Closes the gearbox of a robot vacuum's side brush, and carries a bumper sensor on top. The left and right gearboxes are alike, but their sensor levers swing opposite ways.
- Datum: brush shaft axis at the gearbox rim; x to the motor, z up.
- Inside of the rim: radius 15.1 round the datum, running into radius 11.3 round (45.2, 0); wall 1.8 mm. Posts 4.9 across at (−18, 0) and (29.5, ±15.2).
- Motor on top at (45.2, 0), shaft down: can 24.4, boss 6, M2 threads at ±8.5 in y.
- Shaft journal 7 mm, up to z 1.3, on a shoulder at z −0.2. The shaft's gear wheel is 29 mm across its teeth, with its top at z −0.6. Pins 2 mm at x 18.2 and 33.2, up to z 1.5; the gear on the second ends at z −2.6.
- Lever turns on the brush axis: bore 5.9, height 6, middle at z 9. Its 4.2 mm spring pushes 1 N at x 11, and ends at y +12.5 or −12.5.
- Light-beam switch 10 x 6 x 13 at x 26.4.
- Tooth force 4 N.
- 200,000 a year.

To serve both sides with one tool, the lid is symmetrical about the line from shaft to motor, and has a spring seat on each hand; one stays empty.

It is a 2.5 mm PC-ABS plate. A 0.3 mm step drops inside the gearbox wall and centres it, because the lid holds the motor and so sets the first gear mesh. The step also reaches 0.5 mm in over the teeth of the brush gear, and that gear can rise 0.2 mm. A 0.5 mm step would clear the teeth by only 0.1 mm and rub on them; 0.3 mm leaves 0.1 mm with the gear at its highest. The motor's boss fits a 6.1 mm hole. A 7.25 mm blind bore steadies the brush shaft, and 2.1 mm holes slip over the pins. At x 33.2 a collar reaches down 2.4 mm and leaves that gear 0.2 mm of end play.

On top, a 5.5 mm post with an 8 mm shoulder carries the lever, and is cored for a 2.2 mm screw. A low fence, 3 mm high, places the switch for gluing. The spring seats are open upward, so the spring drops in and the mould needs no side cores. Three ears take the lid's screws.

The model, in build123d:

```python
"""Brush gear lid. Here z = 0 is the underside of the gearbox; its rim, the brief's datum, lies at z = 13.5."""

import math
from build123d import *

THIN = 1.8  # wall of the small mouldings
DRAFT = 1
DEEP_DRAFT = 0.6  # on bosses, ribs and wells
PLAY = 0.2
BIG, SMALL = 2.9, 2.2  # thread-forming screws
PILOT = {BIG: 2.3, SMALL: 1.75}
CLEAR = {BIG: 3.3, SMALL: 2.6}
BOSS = {BIG: 6, SMALL: 4.6}
LEAD_IN = 0.4  # chamfer at the mouth of a bore
SIDES = (1, -1)  # left, right
STAGES = ((0.5, 12, 28), (0.5, 12, 36), (0.6, 12, 38), (0.7, 12, 34))
BRUSH_STAGES = (*STAGES[1:3], (0.7, 12, 40))
CASE_FLOOR, CASE_ROOM, END_PLAY = 2.5, 11, 0.2
CASE_RIM = CASE_FLOOR + CASE_ROOM
CASE_H = CASE_RIM + CASE_FLOOR
STEP_H = 0.3  # it hangs over the brush gear's teeth, which lie 0.6 under the rim and can rise by END_PLAY
PIN_D = 2
PIN_L = 14
PIN_SEAT = PIN_D - 0.01
PIN_SLIP = PIN_D + 0.1
HUB_D = 4.2
UPPER_LAYER = 5  # wheels of the second layer start this far above the floor
CLUSTERS = (((0.6, 3.6), (3.6, 9.2)), ((UPPER_LAYER, 8.4), (0.5, UPPER_LAYER)), ((0.6, 4.4), (4.4, 10.5)))  # heights of each wheel and its pinion
BRUSH_AXES = [sum(m * (p + w) / 2 for m, p, w in BRUSH_STAGES[k:]) for k in range(len(BRUSH_STAGES) + 1)]
BOX_SCREWS = ((-18, 0), (29.5, 15.2), (29.5, -15.2))
BRUSH_SHAFT_D = 8
BRUSH_MOTOR_BOSS = 6
BRUSH_MOTOR_HOLES = 8.5
LEVER_UP = 6.5
LEVER_T = 3
LEVER_HUB = 6
LEVER_PIVOT_D = 5.6
LEVER_SPRING_X = 11
LEVER_SPRING_L = 11
LEVER_SPRING_D = 4.2
FORK_X = 27
FORK_SIZE = (10, 6, 13)
FOOT = (Align.CENTER, Align.CENTER, Align.MIN)


def polar(r, angle, about=(0, 0)):
    return about[0] + r * math.cos(math.radians(angle)), about[1] + r * math.sin(math.radians(angle))


def pairs(*points):
    """Each point, and its mirror image on the right side."""
    return [(x, side * y) for x, y in points for side in SIDES]


def lean(height, draft=DRAFT):
    return height * math.tan(math.radians(draft))


def oblong(x0, x1, y0, y1, r=0):
    return polygon([(x0, y0), (x1, y0), (x1, y1), (x0, y1)], r)


def centred(length, width, r=0, at=(0, 0)):
    return oblong(at[0] - length / 2, at[0] + length / 2, at[1] - width / 2, at[1] + width / 2, r)


def polygon(points, r=0):
    with BuildSketch() as outline:
        Polygon(*points, align=None)
        if r:
            fillet(outline.vertices(), r)
    return outline.sketch


def drafted(outline, z0, z1, draft=DRAFT):
    """The outline at z0, narrowing toward z1."""
    face = outline.face() if outline.face().normal_at().Z > 0 else -outline.face()
    rise = Vector(0, 0, abs(z1 - z0))
    body = Solid.extrude_taper(face, rise, draft) if draft else Solid.extrude(face, rise)
    return (body if z1 > z0 else body.mirror(Plane.XY)).moved(Location((0, 0, z0)))


def raise_up(outlines, z0, z1, draft=DRAFT, mode=Mode.ADD):
    """One outline, or a list of them."""
    add([drafted(outline, z0, z1, draft) for outline in (outlines if isinstance(outlines, list) else [outlines])], mode=mode)


def pocket(outlines, z0, z1, draft=DRAFT):
    raise_up(outlines, z0, z1, draft, Mode.SUBTRACT)


def posts(places, d, z0, z1, draft=DEEP_DRAFT, mode=Mode.ADD):
    """Round posts from z0 to z1, d across at z1."""
    height = abs(z1 - z0)
    with Locations(*[Location((x, y, z0), (0 if z1 > z0 else 180, 0, 0)) for x, y in places]):
        if draft:
            Cone(d / 2 + lean(height, draft), d / 2, height, align=FOOT, mode=mode)
        else:
            Cylinder(d / 2, height, align=FOOT, mode=mode)


def holes(places, d, z0, z1, draft=0):
    posts(places, d, z0, z1, draft, Mode.SUBTRACT)


def lead_ins(places, d, z, way, size=LEAD_IN):
    """Chamfers at the mouths of holes that go up (way 1) or down (-1) from z."""
    holes(places, d, z, z + way * size, 45)


def pilots(places, screw, mouth, floor):
    holes(places, PILOT[screw] - 2 * lean(abs(mouth - floor), DEEP_DRAFT), mouth, floor, DEEP_DRAFT)


def hub_ends(stage):
    """The hub of a cluster gear ends flush with its wheel."""
    wheel_z, pinion_z = CLUSTERS[stage]
    return (wheel_z[0], CASE_ROOM - END_PLAY) if pinion_z > wheel_z else (END_PLAY, wheel_z[1])


def gear_gate(stage):
    """Height of the free face of the wheel, in which the gate lies, and the way that it looks."""
    wheel_z, pinion_z = CLUSTERS[stage]
    return (wheel_z[0], -1) if pinion_z > wheel_z else (wheel_z[1], 1)


def pin_seats(xs, z0, way):
    """The pins are pressed lightly into a case (way -1), and its cover slips over their other ends; collars keep the wheels and their gates off both."""
    d = PIN_SEAT if way < 0 else PIN_SLIP
    for stage, x in enumerate(xs, len(CLUSTERS) - len(xs)):
        mouth = CASE_FLOOR + hub_ends(stage)[way > 0] + way * END_PLAY
        if gear_gate(stage)[1] == way:
            posts([(x, 0)], HUB_D, z0, mouth, DRAFT)
        holes([(x, 0)], d, mouth, z0 + way * ((PIN_L - CASE_ROOM) / 2 + 0.1 * (way > 0)))
        lead_ins([(x, 0)], d, mouth, way, 0.3)


BRUSH_MOTOR_X = BRUSH_AXES[0]


def box_outline(grow=0):
    big, small = 15 + grow, 11.2 + grow
    slant = math.degrees(math.acos((big - small) / BRUSH_MOTOR_X))
    a, b = polar(big, slant), polar(small, slant, (BRUSH_MOTOR_X, 0))
    with BuildSketch() as outline:
        with BuildLine():
            ThreePointArc(a, (-big, 0), pairs(a)[1])
            Line(pairs(a)[1], pairs(b)[1])
            ThreePointArc(pairs(b)[1], (BRUSH_MOTOR_X + small, 0), b)
            Line(b, a)
        make_face()
    return outline.sketch


LEVER_Z = CASE_H + LEVER_UP
SEAT_Y = LEVER_T / 2 + LEVER_SPRING_L

length, width, _ = FORK_SIZE
with BuildPart() as lid:
    raise_up(box_outline(), CASE_RIM, CASE_RIM - STEP_H, 0)  # the step that sets it in the case
    pocket(box_outline(-1), CASE_RIM, CASE_RIM - STEP_H, 0)
    holes(pairs((BRUSH_MOTOR_X, BRUSH_MOTOR_HOLES)), 7, CASE_RIM, CASE_RIM - STEP_H)
    raise_up(box_outline(THIN + 0.1), CASE_RIM, CASE_H, 0)
    posts(BOX_SCREWS, BOSS[SMALL] + 0.4, CASE_RIM, CASE_H, 0)
    posts([(0, 0)], LEVER_PIVOT_D + 2.4, CASE_H, LEVER_Z - LEVER_HUB / 2 - 0.1)
    posts([(0, 0)], LEVER_PIVOT_D - 0.1, CASE_H, LEVER_Z + LEVER_HUB / 2 + PLAY)
    pilots([(0, 0)], SMALL, LEVER_Z + LEVER_HUB / 2 + PLAY, CASE_H + 2)
    holes([(0, 0)], BRUSH_SHAFT_D - 0.75, CASE_RIM, CASE_RIM + 1.8)
    lead_ins([(0, 0)], BRUSH_SHAFT_D - 0.75, CASE_RIM, 1, 0.3)
    for side in SIDES:  # a seat for the lever's spring on either hand
        raise_up(centred(LEVER_SPRING_D + 3.4, 4.4, 0, (LEVER_SPRING_X, side * (SEAT_Y - 0.6))), CASE_H, LEVER_Z + 1.9, DEEP_DRAFT)
        pocket(centred(LEVER_SPRING_D + 0.4, 4, 0, (LEVER_SPRING_X, side * (SEAT_Y - 1.95))), LEVER_Z + 1.9, LEVER_Z - LEVER_SPRING_D / 2 - 0.1, DEEP_DRAFT)
        pocket(centred(LEVER_SPRING_D - 0.6, 3, 0, (LEVER_SPRING_X, side * (SEAT_Y - 2.6))), LEVER_Z, CASE_H)
    raise_up(centred(length + 2.4, width + 2.8, 0.5, (FORK_X - 0.6, 0)), CASE_H, CASE_H + 3, 0)
    pocket(centred(length + 0.1, width + 0.1, 0, (FORK_X - 0.6, 0)), CASE_H + 3, CASE_H, 0)
    holes([(BRUSH_MOTOR_X, 0)], BRUSH_MOTOR_BOSS + 0.1, CASE_H, CASE_RIM)
    lead_ins([(BRUSH_MOTOR_X, 0)], BRUSH_MOTOR_BOSS + 0.1, CASE_H, -1)
    holes(pairs((BRUSH_MOTOR_X, BRUSH_MOTOR_HOLES)), 2.2, CASE_H, CASE_RIM)
    holes(BOX_SCREWS, CLEAR[SMALL], CASE_H, CASE_RIM)
    pin_seats(BRUSH_AXES[1:3], CASE_RIM, 1)

result = lid.part
```
